Inside a lathe's gearboxes, five of these cranks turn a knob's rotation into the sideways shift of a gear; each sits on a 10.05 mm shaft seat and carries a 6 mm pin parallel to the shaft. In four places the pin must reach up to 29.4 mm to the side of the shaft, in a fork's slot whose floor lies 37 mm or more below the shaft's axis, and the crank turns 0.2 mm behind a wall, with the fork's face 6.5 mm behind that wall; in the fifth the pin stands 49 mm out, swings 13 mm to each side, and must pass below the 50 mm bottom of a gear's groove, whose axis lies 1.9 mm under the shaft's. The knob gives about 2 N m, everything is oiled, and 1,500 are needed a year.

One crank can serve all five places if its radius suits each of them. The fifth place sets the lower limit: 13 mm to the side, the pin must still be 25 + 3 + 1.9 = 29.9 mm down, which takes a radius of 32.6 mm. The slot's floor sets the upper one, 37 - 3 = 34 mm. I choose 33 mm, which also covers the 29.4 mm reach.

The shape is flat, so it is laser-cut from S235 plate, and only its two holes are reamed. The plate is 6 mm thick and leaves 0.3 mm to the fork. Hot-rolled plate can run about that much over, so only sheets that measure 6.1 mm or less are used, which keeps 0.2 mm. The 6 mm also hold the long pin: at the ends of its swing it stands 30.3 mm down, where 2 N m gives 66 N, and the pin's seat sees about 66 × (6 × 49 + 4 × 6) / (6 × 6²) = 97 MPa at its edge, while S235 yields at 235 MPa.

The ends are round, 24 mm about the 10 mm shaft hole and 14 mm about the 6 mm pin hole. This leaves 7 and 4 mm of wall for the two press fits. Blackening is enough in oil.

The model, in CadQuery:

```python
"""Selector crank."""

import math
import cadquery as cq

ORIGIN = (0, 0)


def polar(r, angle, centre=(0, 0)):
    return centre[0] + r * math.cos(math.radians(angle)), centre[1] + r * math.sin(math.radians(angle))


END_PLAY = 0.2
CRANK_T = 6
CRANK_SEAT = 10
SELECTOR_CRANK = 33

r = SELECTOR_CRANK
da, db = 24, 14
spread = math.degrees(math.acos((da - db) / 2 / r))

result = (
    cq.Workplane("XY", origin=(0, 0, -END_PLAY - CRANK_T))
    # The outline round two circles.
    .moveTo(*polar(da / 2, spread))
    .threePointArc(polar(da / 2, 180), polar(da / 2, -spread))
    .lineTo(*polar(db / 2, -spread, (r, 0)))
    .threePointArc(polar(db / 2, 0, (r, 0)), polar(db / 2, spread, (r, 0)))
    .close()
    .moveTo(*ORIGIN)
    .circle(CRANK_SEAT / 2)
    .moveTo(r, 0)
    .circle(6 / 2)
    .extrude(CRANK_T)
)
```
